Operators read pressing force from this face at 1 m, to the nearest ton, in metric tons up to 80 and in US tons (0.907 t) up to 85. From the pointer's axis, with x right and y up, it rests on a pad with M2 threads at (±6.5, -40) and (-15, -35.5), a 2.6 mm hub sleeve turns in its middle, and it goes into a case of 98 mm bore whose front opening shows 94 mm; the pointer's back passes 2.8 mm in front of the pad, its tip reaches a radius of 37.5 mm, and it turns clockwise from lower left by 270° for 80 t, resting at 1 t. It is immersed in glycol for life, and 20,000 are needed yearly.

The ticks, figures and units are engraved 0.3 mm deep, less than half of the 0.8 mm aluminium 5052 sheet, and filled white on black paint. One laser run engraves both scales with their figures and units, and cuts the disc and its holes, so the scales stay true to the screw holes.

The two base lines, at radii of 31.7 and 33.2 mm, lie back to back. Metric ticks run inward and US ticks outward, so they never cross. Metric ticks stand 1.66 mm apart at their inner ends, about 5.7 minutes of arc at 1 m. Every fifth tick is longer and wider. Both scales start at 1 t, where the pointer rests.

Ticks alone can't be read in tons, nor show which scale is which. So figures 5 mm high (17 minutes of arc at 1 m) stand at every ten tons, the metric ones between radii of 20.5 and 25.5 mm and the US ones between 39.5 and 44.5 mm, clear of the ticks and within the opening. They are turned to follow the arc, and below the centre their feet point outward, so none is upside down. The units, t and US tons, stand in the gap of their scales, clear of the screws. All are drawn in straight strokes 0.7 mm wide, which need no font.

At 96.5 mm the disc clears the case by 0.75 mm and hides its edge behind the opening. The 5 mm centre hole leaves 1.2 mm round the sleeve. All three screws fall in the gap of the scale.

The model, in CadQuery:

```python
"""Dial."""

import math

import cadquery as cq

DIAL_D = 96.5
DIAL_T = 0.8
DIAL_HOLE = 5
DIAL_SCREW_HOLE = 2.2
DIAL_SCREWS = [(-6.5, -40), (6.5, -40), (-15, -35.5)]
SCALE_START, SCALE_SWEEP, SCALE_TONS, US_TONS, US_TON = 225, 270, 80, 85, 0.907
ZERO_TONS = 1  # the stop holds the pointer one division up the scale
TICK_DEPTH, BASE_LINE_W = 0.3, 0.45
METRIC_R, METRIC_MINOR, METRIC_MAJOR = 31.7, (28.2, 0.6), (27, 0.9)  # base line; each tick's far end and width
US_R, US_MINOR, US_MAJOR = 33.2, (36.8, 0.45), (38.3, 0.75)

# Figures and units
TEXT_H, TEXT_W, TEXT_PITCH, STROKE_W = 5, 3, 4.2, 0.7
METRIC_TEXT_R, US_TEXT_R = 23, 42  # middle of the text's height
METRIC_UNIT_ANGLE, US_UNIT_ANGLE = 270, 304  # the US unit stands between the screws and the scale's end
STROKES = {  # each stroke's two ends, x y x y, on a grid 2 wide and 6 high
    "0": "0006 2026 0020 0626",
    "1": "1016",
    "2": "0626 2326 0323 0003 0020",
    "3": "0626 0323 0020 2026",
    "4": "0306 0323 2026",
    "5": "0626 0306 0323 2023 0020",
    "6": "0626 0006 0323 2023 0020",
    "7": "0626 2026",
    "8": "0006 2026 0020 0323 0626",
    "U": "0006 0020 2026",
    "S": "0626 0306 0323 2023 0020",
    "t": "1016 0424 1020",
    "o": "0004 0020 2024 0424",
    "n": "0004 0424 2024",
    "s": "0424 0204 0222 2022 0020",
    " ": "",
}


def scale_angle(tons):
    return SCALE_START - SCALE_SWEEP * tons / SCALE_TONS


def ticks():
    """Angle, base radius, end radius and width of each tick of both scales."""
    marks = [(scale_angle(ZERO_TONS), METRIC_R, *METRIC_MAJOR), (scale_angle(ZERO_TONS), US_R, *US_MAJOR)]
    marks += [(scale_angle(n), METRIC_R, *(METRIC_MINOR if n % 5 else METRIC_MAJOR)) for n in range(ZERO_TONS + 1, SCALE_TONS + 1)]
    return marks + [(scale_angle(n * US_TON), US_R, *(US_MINOR if n % 5 else US_MAJOR)) for n in range(ZERO_TONS + 1, US_TONS + 1)]


def text_layers():
    """Place, height and width of each stroke of the figures and units, in layers within which no strokes overlap."""
    texts = [(str(n), METRIC_TEXT_R, scale_angle(n)) for n in range(10, SCALE_TONS + 1, 10)]
    texts += [(str(n), US_TEXT_R, scale_angle(n * US_TON)) for n in range(10, US_TONS + 1, 10)]
    texts += [("t", METRIC_TEXT_R, METRIC_UNIT_ANGLE), ("US tons", US_TEXT_R, US_UNIT_ANGLE)]
    step_x, step_y = (TEXT_W - STROKE_W) / 2, (TEXT_H - STROKE_W) / 6
    layers = [[] for _ in range(5)]
    for text, radius, middle in texts:
        up = 1 if math.sin(math.radians(middle)) > 0 else -1  # below the centre, feet point outward
        for i, character in enumerate(text):
            angle = middle - up * math.degrees((i - (len(text) - 1) / 2) * TEXT_PITCH / radius)
            for layer, stroke in zip(layers, STROKES[character].split()):
                x1, y1, x2, y2 = map(int, stroke)
                x, y = ((x1 + x2) / 2 - 1) * step_x, ((y1 + y2) / 2 - 3) * step_y
                place = cq.Location((0, 0, 0), (0, 0, 1), angle) * cq.Location((radius + up * y, -up * x, 0))
                layer.append((place, (y2 - y1) * step_y + STROKE_W, (x2 - x1) * step_x + STROKE_W))
    return layers


def polar(radius, angle):
    return radius * math.cos(math.radians(angle)), radius * math.sin(math.radians(angle))


def base_line(radius):
    """Groove along a scale's arc, with round ends."""
    first, last = scale_angle(SCALE_TONS), scale_angle(ZERO_TONS)
    middle = (first + last) / 2
    inner, outer = radius - BASE_LINE_W / 2, radius + BASE_LINE_W / 2
    return (
        cq.Workplane("XY", origin=(0, 0, DIAL_T))
        .moveTo(*polar(outer, first))
        .threePointArc(polar(outer, middle), polar(outer, last))
        .tangentArcPoint(polar(inner, last), relative=False)
        .threePointArc(polar(inner, middle), polar(inner, first))
        .tangentArcPoint(polar(outer, first), relative=False)
        .close()
        .extrude(-TICK_DEPTH)
    )


dial = (
    cq.Workplane("XY")
    .circle(DIAL_D / 2)
    .circle(DIAL_HOLE / 2)
    .pushPoints(DIAL_SCREWS)
    .circle(DIAL_SCREW_HOLE / 2)
    .extrude(DIAL_T)
)

for radius in (METRIC_R, US_R):
    dial = dial.cut(base_line(radius))

tick_marks = cq.Workplane("XY", origin=(0, 0, DIAL_T))
for angle, base, end, width in ticks():
    place = cq.Location((0, 0, 0), (0, 0, 1), angle) * cq.Location(((base + end) / 2, 0, 0))
    tick_marks = tick_marks.pushPoints([place]).rect(abs(end - base), width)
dial = dial.cut(tick_marks.extrude(-TICK_DEPTH))

for layer in text_layers():
    strokes = cq.Workplane("XY", origin=(0, 0, DIAL_T))
    for place, height, width in layer:
        strokes = strokes.pushPoints([place]).rect(height, width)
    dial = dial.cut(strokes.extrude(-TICK_DEPTH))

result = dial
```
